The side of a robot's elbow is open so that a motor and 400 V cables can be fitted. Design what closes it.

- Measure from the elbow axis, in the plane of the housing's rim. Joint outline, corner points and radii in mm: (58, −97) R6, (58, 297) R6, (−122, 295) R40, (−176, 170) R90, (−174, 98) R30, (−128.5, −20) R60, (−82, −94) R50.
- A soft seal holds the part 2 mm off the rim.
- M5 threads in the rim at (48, 279), (48, 171), (48, 73), (48, −72), (−108, 283), (−166, 135), (−85, −71).
- The motor's end, 130 mm square about (−30, 18), with 39 mm cut off each corner at 45°, stands 40 mm out from the rim.
- Coolant outside; it must not spread fire.
- Finished in the robot's orange.
- 1,500 a year, opened for service.

Only the motor stands out far, so the cover is a low tray, 10 mm high, with a bulge over the motor. A box at full height everywhere would make the elbow needlessly thick. The bulge's inside is 59 mm from the rim, 19 mm above the motor.

That shape would take pressing and welding in sheet metal. At 1,500 a year one injection mould pays, and the colour goes into the plastic. PC-ABS of grade V0 is tough and puts itself out. But the amines in many coolants crack it where it is under stress, and a crack here would let coolant in to the 400 V. So the plastic is a toughened PBT of grade V0, which withstands them, and the mould allows for its greater shrinkage.

The wall is about 3 mm in most places, but reaches 4 mm high on the bulge's slopes and 5 mm in a wedge beside the pocket at (48, −72). Those places cool last, so the mould needs its cooling close to them. The tray's sides have 4° of draft, the bulge slopes at least as much, and the screw pockets open 2° outward. All of it leaves a two-part mould without slides.

The pockets run out to the edge. Their floors have 9 mm holes for steel sleeves, which carry the screws' force past the plastic and the seal, so neither creeps under it.

Holes of 7.2 mm would be too tight. With 7 mm sleeves bored 5.2 mm, each screw would have 0.2 mm of play to any side. The outermost holes are 388 mm apart, and in 40 K PBT outgrows the aluminium housing by 388 × 40 × 0.000088 = 1.4 mm, or 0.7 mm at each end; moulding tolerance adds about 0.4 mm. The 9 mm holes give 1.1 mm of play. As they are nearly as wide as the screw heads, the sleeves have 13 mm flanges under the heads to hold the plastic down, and reach 5 mm below them, through floor and seal. The model shows the cover without its sleeves.

The part in build123d (millimetres):

```python
"""Elbow cover, moulded in toughened PBT V0. The elbow axis is y, and the housing's rim lies at y = 203; the brief's points are (x, z)."""

import math
from typing import NamedTuple
from build123d import *

PX, PY, PZ = Vector(1, 0, 0), Vector(0, 1, 0), Vector(0, 0, 1)
COARSE_PITCH = {3: 0.5, 4: 0.7, 5: 0.8, 6: 1, 8: 1.25, 10: 1.5, 12: 1.75, 16: 2}
CAST_STOCK = 3  # on every machined face of a casting
FOAM_FITTED = 2


class Facing(NamedTuple):
    """A round face that is cut flat; a spigot of diameter `boss` stays standing on it."""
    name: str
    out: Vector
    at: tuple
    d: float
    hole: float = 0
    boss: float = 0
    above: float = CAST_STOCK + 1
    lead: float = 0


class Flat(NamedTuple):
    """An oblong face or pocket, `length` along `along`; without a corner radius it is open all round."""
    name: str
    out: Vector
    at: tuple
    along: Vector
    length: float
    width: float
    corner: float = 0
    above: float = CAST_STOCK + 1


class Bore(NamedTuple):
    """A round seat with a flat floor and a lead-in; `raw` is the diameter that is open before."""
    name: str
    out: Vector
    at: tuple
    d: float
    depth: float
    raw: float = 0
    lead: float = 0.5
    above: float = 0


class Undercut(NamedTuple):
    """A recess `width` high above `at`, reached through a bore of diameter `raw`."""
    name: str
    out: Vector
    at: tuple
    d: float
    width: float
    raw: float


class Groove(NamedTuple):
    """A ring groove in a face; d is the diameter of its middle."""
    name: str
    out: Vector
    at: tuple
    d: float
    width: float
    depth: float


class Hexagon(NamedTuple):
    """Six flats, `above` long, on a shaft end of diameter d."""
    name: str
    out: Vector
    at: tuple
    d: float
    across_flats: float
    above: float


class Holes(NamedTuple):
    """A pattern of drilled, reamed or tapped holes; `spot` is a counterbore (d, height) above their mouths."""
    name: str
    out: Vector
    places: list
    d: float
    depth: float
    kind: str = "drill"
    through: bool = False
    spot: tuple = ()
    fine: float = 0

    @property
    def pitch(self):
        return self.fine or COARSE_PITCH[self.d]

    def moved(self, by, **changes):
        """The same pattern in the mating piece, `by` further along its own way out."""
        return self._replace(places=[Vector(p) + self.out * by for p in self.places], **changes)

    def clearance(self, d, thickness, gap=0, spot=()):
        """Through holes in a piece that lies on these tapped ones."""
        return self.moved(gap + thickness, d=d, depth=thickness, kind="drill", through=True, spot=spot)


def square_to(at, out):
    """The plane at a point, square to a way; its x is the next axis (X: Y, Y: Z, Z: X)."""
    return Plane(at, x_dir=PX if abs(out.Z) > 0.99 else PY if abs(out.Y) < 0.01 else PZ, z_dir=out)


def polar(r, angle):
    return r * math.cos(math.radians(angle)), r * math.sin(math.radians(angle))


def oblong(u0, u1, v0, v1, corner=0):
    return [(u0, v0, corner), (u1, v0, corner), (u1, v1, corner), (u0, v1, corner)]


def hexagon(across_flats):
    return [polar(across_flats / math.sqrt(3), 60 * k) for k in range(6)]


ELBOW_SIDE = 203
COVER_OUTLINE = [(58, -97, 6), (58, 297, 6), (-122, 295, 40), (-176, 170, 90), (-174, 98, 30), (-128.5, -20, 60), (-82, -94, 50)]
COVER_TAPS = Holes("cover", PY, [(x, ELBOW_SIDE, z) for x, z in ((48, 279), (48, 171), (48, 73), (48, -72), (-108, 283), (-166, 135), (-85, -71))], 5, 10, "tap")
COVER_WALL = 3
COVER_FOOT = ELBOW_SIDE + FOAM_FITTED
COVER_TOP, BULGE_TOP = 215, 265
BULGE_ROOT = [(56, -95, 6), (56, 148, 6), (-125, 108, 30), (-147, 50, 30), (-125.5, -19, 55), (-80, -91, 46)]
BULGE_CROWN = [(52, -64, 8), (52, 116, 8), (-98, 86, 24), (-116, 52, 24), (-106, -8, 50), (-72, -50, 40)]
COVER_POCKET_R = 8
COVER_HOLE_D = 9  # wide round the 7 mm sleeves, as the plastic outgrows the housing; their 13 mm flanges hold it down


def SIDE(y):
    return Plane.XZ.offset(-y)


def left_of(a, b):
    way = (b - a).normalized()
    return Vector(-way.Y, way.X)


def outline(corners, inset=0):
    """A face through the corners, rounded or chamfered where they say so, with all sides moved in by inset."""
    points = [Vector(c[0], c[1]) for c in corners]
    sense = math.copysign(1, sum(a.cross(b).Z for a, b in zip(points, points[1:] + points[:1])))
    normals = [left_of(a, b) * sense for a, b in zip(points, points[1:] + points[:1])]
    points = [p + (normals[k - 1] + normals[k]) * (inset / (1 + normals[k - 1].dot(normals[k]))) for k, p in enumerate(points)]
    turns = []
    for k, p in enumerate(points):
        size = corners[k][2] if len(corners[k]) > 2 else 0
        back, on = (points[k - 1] - p).normalized(), (points[(k + 1) % len(points)] - p).normalized()
        if size > 0:
            r, half = max(size - inset * math.copysign(1, on.cross(back).Z * sense), min(size, 1)), math.radians(back.get_angle(on)) / 2
            turns.append([p + back * (r / math.tan(half)), p + (back + on).normalized() * (r / math.sin(half) - r), p + on * (r / math.tan(half))])
        else:
            turns.append([p - back * size, p - on * size] if size else [p])
    edges = []
    for turn_, following in zip(turns, turns[1:] + turns[:1]):
        if len(turn_) > 1:
            edges.append(Edge.make_three_point_arc(*turn_) if len(turn_) == 3 else Edge.make_line(*turn_))
        if (following[0] - turn_[-1]).length > 1e-6:
            edges.append(Edge.make_line(turn_[-1], following[0]))
    return Face(Wire(edges))


def revolved(profile, at=(0, 0, 0), out=PZ):
    return square_to(at, out).location * Solid.revolve(Plane.XZ * outline(profile), 360, Axis.Z)


def lofted(view, sections, edge=0, ruled=True):
    """A solid through (level, corners, inset) sections; edge rounds the rim of the last."""
    solid = Solid.make_loft([(view(level) * outline(*shape)).outer_wire() for level, *shape in sections], ruled)
    last = view(sections[-1][0])
    return solid.fillet(edge, [e for e in solid.edges() if abs(last.to_local_coords(e @ 0.5).Z) < 1e-4]) if edge else solid


def drafted(view, corners, root, tip, draft=2, edge=0, inset=0):
    """A boss that narrows from its root to its tip."""
    return lofted(view, [(root, corners, inset), (tip, corners, inset + abs(tip - root) * math.tan(math.radians(draft)))], edge)


def drill_depth(holes):
    """Depth of the drill's full diameter: past the thread or the reamed length."""
    past_reamer = 1.5 if holes.d <= 10 else 0.5
    return holes.depth + (0.5 if holes.through else 2.5 * holes.pitch if holes.kind == "tap" else past_reamer if holes.kind == "ream" else 0)


def drill_size(holes):
    """The stock drill under a tap or reamer."""
    if holes.kind == "tap":
        return {6.75: 6.8, 10.25: 10.2}.get(holes.d - holes.pitch, holes.d - holes.pitch)
    return holes.d - 0.25 if holes.kind == "ream" else holes.d


def removed_by(cut):
    """The solids that one machined feature takes away."""
    if isinstance(cut, Flat):
        plane = Plane(cut.at, x_dir=cut.along, z_dir=cut.out)
        return [Solid.extrude(plane * outline(oblong(-cut.length / 2, cut.length / 2, -cut.width / 2, cut.width / 2, cut.corner)), cut.out * cut.above)]
    r = cut.d / 2
    if isinstance(cut, Facing):
        lead = [(cut.boss / 2 - cut.lead, cut.above), (cut.boss / 2, cut.above - cut.lead)] if cut.lead else [(cut.boss / 2, cut.above)]
        return [revolved([(cut.boss / 2, 0), (r, 0), (r, cut.above), *lead], cut.at, cut.out)]
    if isinstance(cut, Bore):
        mouth = [(r, -cut.lead), (r + cut.lead, 0)] if cut.lead else [(r, cut.above)]
        return [revolved([(0, -cut.depth), (r, -cut.depth), *mouth, (0, mouth[-1][1])], cut.at, cut.out)]
    if isinstance(cut, Groove):
        return [revolved(oblong(r - cut.width / 2, r + cut.width / 2, -cut.depth, 0), cut.at, cut.out)]
    if isinstance(cut, Hexagon):
        flats = Solid.extrude(square_to(cut.at, cut.out) * outline(hexagon(cut.across_flats)), cut.out * cut.above)
        return (revolved(oblong(0, r + 1, 0, cut.above), cut.at, cut.out) - flats).solids()
    if isinstance(cut, Undercut):
        return [revolved(oblong(0, r, 0, cut.width), cut.at, cut.out)]
    core, deep = drill_size(cut) / 2, drill_depth(cut)
    end = [(0, -deep), (r, -deep)] if cut.through else [(0, -deep - 0.6 * core), (core, -deep), *([(core, -cut.depth), (r, -cut.depth)] if core < r else [])]
    mouth = [(r, 0), (cut.spot[0] / 2, 0), (cut.spot[0] / 2, cut.spot[1]), (0, cut.spot[1])] if cut.spot else [(r, 0.5), (0, 0.5)]
    return [revolved(end + mouth, place, cut.out) for place in cut.places]


def machine(*cuts):
    """Cuts faces and seats, and then the hole patterns."""
    for drilled in (False, True):
        if solids := [solid for cut in cuts if isinstance(cut, Holes) == drilled for solid in removed_by(cut)]:
            add(solids, mode=Mode.SUBTRACT)


def cover_form(inset):
    """The elbow cover's outside, or with its wall as inset the room in it: a tray with a bulge over the motor."""
    with BuildPart() as form:
        add(drafted(SIDE, COVER_OUTLINE, COVER_FOOT, COVER_TOP - inset, 4, 4.5 - inset, inset))
        add(lofted(SIDE, [(COVER_FOOT + 4, BULGE_ROOT, inset), (BULGE_TOP - inset, BULGE_CROWN, inset)], 6 - inset))
        fillet(form.edges(Select.NEW), 2 + inset)
        pocket = drafted(SIDE, oblong(-COVER_POCKET_R, 40, -COVER_POCKET_R - 2, COVER_POCKET_R + 2, COVER_POCKET_R), COVER_FOOT + COVER_WALL - inset, BULGE_TOP + 1, -2, inset=-inset)
        for (x, _, z), angle in zip(COVER_TAPS.places, (0, 0, 0, 0, 125, 180, 215)):
            add(Pos(x, 0, z) * Rot(0, -angle, 0) * pocket, mode=Mode.SUBTRACT)
    return form.part


COVER_HOLES = COVER_TAPS.clearance(COVER_HOLE_D, COVER_WALL, FOAM_FITTED)

with BuildPart() as cover:
    add(cover_form(0))
    add(cover_form(COVER_WALL), mode=Mode.SUBTRACT)
    machine(COVER_HOLES)

result = cover.part
```
